A motor's encoder runs on bearings of its own, on the shaft's tail. Its base must be kept from turning, yet be free to follow the shaft. Positions are (x, y) from the shaft's axis.
- Base: two M3 threads at (±18.5, 0), in a flat boss of 46 mm.
- Housing: two posts of 7 mm, 4.2 mm high, with M3 threads at (0, ±42). The base's boss faces the post tops.
- Motion: 0.2 mm along the axis as the motor warms, and 0.05 mm sideways at each turn, for life, with little force on the small bearings.
- About the axis, the base (9·10⁻⁵ kg m²) should ring above 900 Hz.
- A 20 mm hub turns in the middle. Lamp wires cross the plane at (0, 19) and (0, 29.5).
- Room: 100 mm diameter.
- 3,000 a year.

Stiff in twist but soft in every shift: a flat leaf spring with crossed links does that in one piece. It is laser cut from 0.8 mm 301 spring strip and tumbled, which takes the burrs off the links.

Arms from the central ring end in links along y, 1.2 mm wide, at x = ±27. These tie the base to an outer frame. Links along x, at y = ±42, tie that frame to the posts. A shift in x bends the first pair, a shift in y the second, and an axial one bends both. Twist only pulls and pushes the links along their length. I estimate about 1,070 Hz, to be tested.

Each link has some 12 mm free on either side of its tab. With 0.1 mm of axial travel in each pair, it sees 3 x 193,000 x 0.8 x 0.1/12² = 320 MPa. Sideways, the same sum with 1.2 and 0.05 mm adds up to 240 MPa, so its life is to be tested.

The 26 mm bore clears the hub, and the open window passes the lamp wires.

The part in build123d (millimetres):

```python
"""Encoder mount. A flat spring, stiff about the axis and soft along and across it: links along y tie the base to a frame, links along x tie that to the housing."""

from math import cos, radians, sin
from build123d import *

CLEARANCE = {3: 3.4, 4: 4.5, 5: 5.5, 6: 6.6, 8: 9.0, 10: 11.0}
MOUNT_THICK, MOUNT_PLATE, MOUNT_WINDOW, MOUNT_RING, MOUNT_BORE, MOUNT_TAB = 0.8, 96, 63, 34, 26, 8
MOUNT_LINK, MOUNT_LINKS_APART, MOUNT_SLOT, MOUNT_SLOTS_WIDE, MOUNT_CORNER = 1.2, 54, 36, (2, 4.5), 0.5
MOUNT_SCREW_CIRCLE = 37
ENCODER_SCREW_CIRCLE = 84


def ring_of(circle, count, first):
    """Points evenly round a circle of that diameter, the first at that angle."""
    turns = [radians(first + k * 360 / count) for k in range(count)]
    return [(circle / 2 * cos(t), circle / 2 * sin(t)) for t in turns]


ENCODER_SCREWS = ring_of(ENCODER_SCREW_CIRCLE, 2, 90)
MOUNT_SCREWS = ring_of(MOUNT_SCREW_CIRCLE, 2, 0)

inner, outer = MOUNT_SLOTS_WIDE
with BuildPart() as mount:
    with BuildSketch() as plan:
        Circle(MOUNT_PLATE / 2)
        Rectangle(MOUNT_PLATE, ENCODER_SCREW_CIRCLE + MOUNT_LINK, mode=Mode.INTERSECT)
        with BuildSketch(mode=Mode.SUBTRACT):
            Circle(MOUNT_WINDOW / 2)
            Rectangle(MOUNT_LINKS_APART - MOUNT_LINK, MOUNT_WINDOW, mode=Mode.INTERSECT)
        with GridLocations(MOUNT_LINKS_APART + MOUNT_LINK + inner, 0, 2, 1):
            SlotOverall(MOUNT_SLOT, inner, rotation=90, mode=Mode.SUBTRACT)
        with GridLocations(0, ENCODER_SCREW_CIRCLE - MOUNT_LINK - outer, 1, 2):
            SlotOverall(MOUNT_SLOT, outer, mode=Mode.SUBTRACT)
        Circle(MOUNT_RING / 2)
        Rectangle(MOUNT_LINKS_APART, MOUNT_TAB)
        with Locations(*ENCODER_SCREWS):
            Rectangle(MOUNT_TAB, MOUNT_TAB)
        fillet(plan.vertices().filter_by(lambda v: abs(min(abs(v.X), abs(v.Y)) - MOUNT_TAB / 2) < 0.01), MOUNT_CORNER)
        Circle(MOUNT_BORE / 2, mode=Mode.SUBTRACT)
        with Locations(*MOUNT_SCREWS, *ENCODER_SCREWS):
            Circle(CLEARANCE[3] / 2, mode=Mode.SUBTRACT)
    extrude(amount=MOUNT_THICK)

result = mount.part
```
